Steel tubes, 25.4 mm in diameter, lie side by side on a sloping ramp and roll down to a pick-up point. An adjustable stop keeps their rear ends in line, for any tube length. Design its plate. Datum: the axis of the lower guide rod, seen along the tubes.

- Two fixed rods, 20 mm in diameter, run along the tubes; the second is 150 mm up the ramp and 30 mm higher.
- Two collars, 38 mm outside with a 20.3 mm bore, will be fixed to the plate, on the side away from the tubes, which would jam under the lower one; they slide on the rods and lock there.
- The ramp's surface passes 44 mm below the datum and rises at 9° toward the second rod.
- A gripper comes down 200 mm down-ramp of the datum; keep 50 mm clear of its centre.
- The operator knocks the tubes square against it by hand.
- 60 pieces a year.

The tubes press on it only when someone squares them up, so a flat plate is enough: 4.8 mm S235, laser-cut, with the collars welded to it.

The lower edge follows the ramp at 9° and is set 1 mm above it. The plate then slides without scraping, and no 25.4 mm tube can slip underneath. It starts 140 mm down-ramp of the lower rod, which leaves 60 mm to the gripper's centre. Up the ramp it runs on to a total length of 480 mm, enough to line up about 19 tubes.

The rod holes are 21 mm. The collars, bored 20.3 mm, touch the rods first, so the thin plate edge never scores them. The plate stands 131 to 152 mm high and so surrounds both holes with plenty of metal for the collars. The two top corners are rounded to 10 mm and the cut edges broken, because hands work beside it.

CAD program (CadQuery, mm):

```python
"""Length divider.

Drawn in the machine's coordinates: x runs down the ramp, z up, and the tubes meet the face at y = 0.
The plate is drawn lying on the ramp, 1 mm below its place, so the lower rod's axis is at x = -670, z = 1063.
"""

import math
import cadquery as cq

T3 = 3.04
T5 = 4.76
EDGE_BREAK = 0.3  # on the cut edges of large plates that hands meet
RAMP_ANGLE = 9
PICK_X = -470
PICK_Z = 985
RAMP_SLOPE = math.tan(math.radians(RAMP_ANGLE))
GUIDE_RODS = [(-820, 1094), (-670, 1064)]
GUIDE_ROD_D = 20


def ramp(x):
    """The height of the magazine ramp's underside."""
    return PICK_Z + (PICK_X - x) * RAMP_SLOPE


RAMP_SKIN = T3 / math.cos(math.radians(RAMP_ANGLE))

part = (
    cq.Workplane("XZ")
    .polyline([(-1010, ramp(-1010) + RAMP_SKIN), (-530, ramp(-530) + RAMP_SKIN), (-530, 1150), (-1010, 1205)])
    .close()
    .extrude(-T5)
    .edges("|Y")
    .filter(lambda edge: edge.Center().z > 1100)
    .fillet(10)
    .faces("<Y or >Y")
    .edges()
    .chamfer(EDGE_BREAK)
    .copyWorkplane(cq.Workplane("XZ"))
    .pushPoints([(x, z - 1) for x, z in GUIDE_RODS])
    .hole(GUIDE_ROD_D + 1)
)

result = part
```
